An 80 l vacuum tank of 27 kg rides under a machine's frame on two supports, one below each of its two feet. Each support hangs from a 40 x 40 mm tube whose lower end is level with the underside of the feet. Measured from the tube's outer face, the tank's two M10 threads are at 130 and 270 mm, and its foot reaches from 110 to 290 mm. The threads go right through the feet, which are 15 mm thick. The frame travels at 0.3 m/s and stops gently. Yearly need: 120.

The bar is a cantilever that starts flush with the tube's outer face and runs under the foot. I saw it from 50 x 25 mm flat bar in S235, 300 mm long, which leaves 10 mm beyond the foot.

At 50 mm it is 5 mm wider than the tube on each side, which gives a land for the fillet welds. Two plain 11 mm holes, 130 and 270 mm from the start, let M10 x 40 bolts come up from below: 25 mm through the bar and 15 mm into the foot.

Half the tank is 132 N, acting 180 mm from the tube's middle. That is 24 N m on 5,208 mm³, or 5 MPa. The section is far stronger than the load needs.

CAD program (FreeCAD, mm):

```python
"""Tank bar. z runs along it from the tube's outer face, and y points up to the tank's foot."""

import FreeCAD as App
import Part
from FreeCAD import Vector

EDGE_BREAK = 0.3  # on the cut edges that a hand meets; sawn and folded pieces are deburred by hand
SPREADER_Y = (-2030, -1430, 1430, 2030)
FORK_X = 385
FORK = (50, 25)
TANK_Y = 1230
TANK_BOLTS = (2 * FORK_X, 140)
TANK_BAR_L = 300
Y = Vector(0, 1, 0)
SIDES = (-1, 1)


def pair(spacing):
    return [(side * spacing / 2, 0) for side in SIDES]


TANK_BAR_HOLES = [(Vector(0, FORK[1] / 2, SPREADER_Y[2] - TANK_Y + y), -Y, 11, FORK[1]) for y, _ in pair(TANK_BOLTS[1])]


def drill(part, holes):
    """Cuts holes (mouth, direction, diameter, depth) into the part."""
    for at, way, d, depth in holes:
        part = part.cut(Part.makeCylinder(d / 2, depth + 1, at - way, way))
    return part


def flat_bar(w, h, length, holes=()):
    bar = Part.makeBox(w, h, length, Vector(-w / 2, -h / 2, 0))
    end_edges = [e for e in bar.Edges if e.BoundBox.ZLength < 0.01]
    bar = bar.makeChamfer(EDGE_BREAK, end_edges)
    return drill(bar, holes)


result = flat_bar(*FORK, TANK_BAR_L, TANK_BAR_HOLES)
Part.show(result)
```
